This ring is the datum seat of a ball joint from which a measuring machine's strut hangs. Any play or stickiness here shows up in the readings.

All distances run from the ball's centre toward the strut. The ball is hardened and lapped, 25.4 mm in diameter. The ring sits in a 30 mm bore in aluminium, whose mouth is at 8.5; a plate with a 23 mm opening closes it there. Come no nearer to the centre than the 2.5 mark, as another seat works on the ball's far side. The strut's neck is 9.5 mm in diameter and swings 25° every way through the ring.

The strut's weight draws the ball into the seat with 15 N and a spring adds 6 N. A jammed drive can pull with 250 N. The joint is greased by hand. We need three.

A steel ball that turns slowly under 21 N wants a seat with low friction that beds in to it. Greased acetal does that, and a ring with a conical bore is simple turning.

The cone has 35° a side. The ball touches it on a 20.8 mm circle, 7.3 mm from the centre, inside the ring's 2.5 to 8.5. At 45° the contact would fall at 9.0, past the ring's end. A much steeper cone would grip the ball harder and add friction.

At the front face the opening has a radius of 9.55 mm. The neck, swung by 25°, reaches 8.5 tan 25° + 4.75/cos 25° = 9.2, so it passes.

The outside is 30.04 mm, a light press, so the aluminium bore backs the ring and it cannot shift. Small chamfers lead it in.

The model, in CadQuery:

```python
"""Ball seat."""

from math import cos, radians, tan
import cadquery as cq

LEAD_IN = 0.3
NODE_FACE = -8.5
BALL_D = 25.4
SOCKET_D = 30
SEAT_GAP, SEAT_CONE, SEAT_PRESS = 2.5, 35, 0.04  # the front seat is the datum; the bore backs it, and the hanging weight draws the ball into it with 15 N


def turned(*points):
    """A half section through (radius, z) points, to revolve about Z."""
    return cq.Workplane("XZ").polyline(points).close()


def seat_radius(z):
    return BALL_D / 2 / cos(radians(SEAT_CONE)) - z * tan(radians(SEAT_CONE))


SEAT_D, SEAT_END = SOCKET_D + SEAT_PRESS, -NODE_FACE


def make_ball_seat():
    return (
        turned(
            (seat_radius(SEAT_GAP), SEAT_GAP),
            (SEAT_D / 2, SEAT_GAP),
            (SEAT_D / 2, SEAT_END),
            (seat_radius(SEAT_END), SEAT_END),
        )
        .revolve(360, (0, 0), (0, 1))
        .faces("%CYLINDER")
        .edges("%CIRCLE")
        .chamfer(LEAD_IN)
    )


result = make_ball_seat()
```
